This part closes the rear of a 2U server case. Datum: case middle (x, right positive seen from the rear), outer rear face (y, forward), underside (z); mm.

- Case sides: inner faces x = ±213.8, stepping in 1.4 from z = 71.5. Floor top z = 1.2, case top 87.2; the sides' top flanges start at y = 10.5.
- Screw points: sides y = 10, z = 12 and 55; floor x = -135, y = 12. The right side screws pass on into a slot frame behind.
- Slot frame: screws at x = -89 and 25, z = 68. Its I/O opening spans x = -102.2 to 56.5, z = 7.8 to 52.2. Card tabs, x = 62 to 205.2, come down from above to z = 83.1 and reach back to y = 5.2.
- Mains inlet plate inside, x = -211 to -108, z = 4 to 62; inlet centre (-168, 23.5); screws at x, z = (-192, 58), (-115, 58), (-206.5, 8.5) and (-113, 8.5).
- Above that plate, at least 5 cm² of vents that stop a 6 mm rod.
- 3,000 a year.

The wall is mostly openings, so its folds have to make it stiff. I use 1.2 mm galvanised steel, turret-punched and folded; 3,000 a year doesn't pay for a press die.

One long window serves both I/O opening and cards. Its sill is at z = 7.5, just under the I/O opening, and a ledge folded 11 mm inwards stiffens the thin strip below. Over the cards the window rises to z = 81, which leaves a web under the top fold.

The top flange is 10 mm deep, clear of the sides' flanges, but narrows to 4.3 mm over the cards so their tabs can pass. The side flanges stop at z = 70, below the step in the sides. The left one has tapped collars; the right one has plain holes, since those screws find their thread in the slot frame.

Above the inlet, 44 holes of 4.2 mm give 6.1 cm². The screws in the rear face are countersunk.

CAD program (FreeCAD, mm):

```python
"""Rear wall."""

import math

import FreeCAD as App
import Part
from FreeCAD import Vector

T = 1.2
BEND = 2 * T                                 # a bend's reach from the outside
RELIEF = 1.5                                 # slot beside a flange that ends inside a blank
EDGE_BREAK = 0.2                             # widens the collars' mouths; the cut edges are brushed by as much, which isn't drawn
M3 = 3
COLLAR_H = 1.1
SINK_D, SINK_HOLE = 5.5, 3.8                 # seat of an M3 undercut flat head
SIDES = (-1, 1)
HALF = 215
INSIDE = HALF - T
WALL_H = 87.2
REAR_SCREWS = [(10, 12), (10, 55)]           # y, z on each side
REAR_FLANGE, REAR_RIM, REAR_FLANGE_Z = 20, 10, (4.2, 70)
WINDOW_X, WINDOW_Z = (-105, 207), (7.5, 60)  # the sill lies just under the ATX I/O opening
CARD_WINDOW_X, CARD_WINDOW_TOP = 62, 81      # leaves a web under the top bend
RIM_GAP, NARROW_RIM = (60, 206.5), 4.3       # the top flange narrows to let the cards' tabs pass
REAR_FOOT, REAR_FOOT_SCREW = (-122, 18), (-135, 12)  # foot on the floor
LEDGE, LEDGE_HOLES, LEDGE_HOLE_Y = 11, (-95, 35, 165), 7.5
VENT_D, VENT_AT, VENT_PITCH, VENT_COUNT = 4.2, (-207, 76.5), (7.5, -4), (11, 4)
SUPPLY_OPENING = [(-208, -110, 29, 53), (-202, -117.5, 7.5, 29)]
PLATE_SCREWS = [(-192, 58), (-115, 58), (-206.5, 8.5), (-113, 8.5)]
FRAME_SCREWS = [(-89, 68), (25, 68)]

X, Y, Z = Vector(1, 0, 0), Vector(0, 1, 0), Vector(0, 0, 1)


def span(x0, x1, z0, z1):
    """A rectangle of sheet between limits, its outer face at y = 0."""
    return Part.makeBox(x1 - x0, T, z1 - z0, Vector(x0, 0, z0))


def holes(d, places, axis):
    """Pins that cut holes through the sheet, from these places along the axis."""
    return [Part.makeCylinder(d / 2, T, place, axis) for place in places]


def folded(u_axis, v_axis, corner, ends, start, end):
    """Sheet folded at its outer corner, from start to end along the plane's normal."""
    (u, v), (u_end, v_end) = corner, ends
    a, b = math.copysign(1, u_end - u), math.copysign(1, v_end - v)
    normal = u_axis.cross(v_axis)

    def point(pu, pv):
        return u_axis * pu + v_axis * pv + normal * start

    def middle(radius):
        reach = BEND - radius / math.sqrt(2)
        return point(u + a * reach, v + b * reach)

    p = [
        point(u, v_end),
        point(u, v + b * BEND),
        point(u + a * BEND, v),
        point(u_end, v),
        point(u_end, v + b * T),
        point(u + a * BEND, v + b * T),
        point(u + a * T, v + b * BEND),
        point(u + a * T, v_end),
    ]
    profile = Part.Wire([
        Part.LineSegment(p[0], p[1]).toShape(),
        Part.Arc(p[1], middle(BEND), p[2]).toShape(),
        Part.LineSegment(p[2], p[3]).toShape(),
        Part.LineSegment(p[3], p[4]).toShape(),
        Part.LineSegment(p[4], p[5]).toShape(),
        Part.Arc(p[5], middle(BEND - T), p[6]).toShape(),
        Part.LineSegment(p[6], p[7]).toShape(),
        Part.LineSegment(p[7], p[0]).toShape(),
    ])
    return Part.Face(profile).extrude(normal * (end - start))


def collars(body, places, axis):
    """Extruded and tapped collars that rise from the face at these places."""
    rims = [Part.makeCylinder((M3 + T) / 2, COLLAR_H, place, axis) for place in places]
    bores = [Part.makeCylinder(M3 / 2, T + COLLAR_H, place - axis * T, axis) for place in places]
    mouths = [  # the punch draws in the mouth
        Part.makeCone(M3 / 2 + EDGE_BREAK, M3 / 2, EDGE_BREAK, place - axis * T, axis)
        for place in places
    ]
    return body.fuse(rims).cut(bores).cut(mouths)


REAR_VENTS = [(VENT_AT[0] + (i + j % 2 / 2) * VENT_PITCH[0], VENT_AT[1] + j * VENT_PITCH[1])
              for j in range(VENT_COUNT[1]) for i in range(VENT_COUNT[0])]

edge, top, sill = INSIDE - BEND, WALL_H - BEND, WINDOW_Z[0] - BEND

# flat blank
wall = span(-edge, edge, T + BEND, top)
wall = wall.fuse(span(REAR_FOOT[0] + RELIEF, edge, T, T + BEND))
wall = wall.cut(span(REAR_FOOT[0], REAR_FOOT[0] + RELIEF, T, T + BEND + 0.6))
wall = wall.cut(span(*WINDOW_X, sill, WINDOW_Z[1]))
wall = wall.cut(span(CARD_WINDOW_X, WINDOW_X[1], sill, CARD_WINDOW_TOP))
for x in (WINDOW_X[0], WINDOW_X[1] - RELIEF):
    wall = wall.cut(span(x, x + RELIEF, sill - 0.8, sill))
for part in SUPPLY_OPENING:
    wall = wall.cut(span(*part))
wall = wall.cut(holes(VENT_D, [Vector(x, 0, z) for x, z in REAR_VENTS], Y))
wall = wall.removeSplitter()

# foot
wall = wall.fuse(folded(Y, Z, (0, T), (REAR_FOOT[1], 5), -edge, REAR_FOOT[0]))
wall = collars(wall, [Vector(*REAR_FOOT_SCREW, 2 * T)], Z)

# top flange
wall = wall.fuse(folded(Y, Z, (0, WALL_H), (REAR_RIM, top - 1), -edge, edge))
wall = wall.cut(Part.makeBox(RIM_GAP[1] - RIM_GAP[0], REAR_RIM - NARROW_RIM, T,
                             Vector(RIM_GAP[0], NARROW_RIM, WALL_H - T)))

# ledge under the window
wall = wall.fuse(
    folded(Y, Z, (0, WINDOW_Z[0]), (LEDGE, sill - 1), WINDOW_X[0] + RELIEF, WINDOW_X[1] - RELIEF)
)
wall = wall.cut(holes(M3, [Vector(x, LEDGE_HOLE_Y, WINDOW_Z[0] - T) for x in LEDGE_HOLES], Z))

# side flanges
for s in SIDES:
    wall = wall.fuse(folded(X, Y, (s * INSIDE, 0), (s * (edge - 1), REAR_FLANGE), *REAR_FLANGE_Z))
wall = wall.removeSplitter()
wall = collars(wall, [Vector(T - INSIDE, y, z) for y, z in REAR_SCREWS], X)
# the right screws pass on into the slot frame
wall = wall.cut(holes(SINK_HOLE, [Vector(INSIDE - T, y, z) for y, z in REAR_SCREWS], X))

# countersunk holes, their mouths to the rear
places = [Vector(x, 0, z) for x, z in PLATE_SCREWS + FRAME_SCREWS]
wall = wall.cut(holes(SINK_HOLE, places, Y))
wall = wall.cut([Part.makeCone(SINK_D / 2, 0, SINK_D / 2, place, Y) for place in places])

result = wall.removeSplitter()
Part.show(result)
```
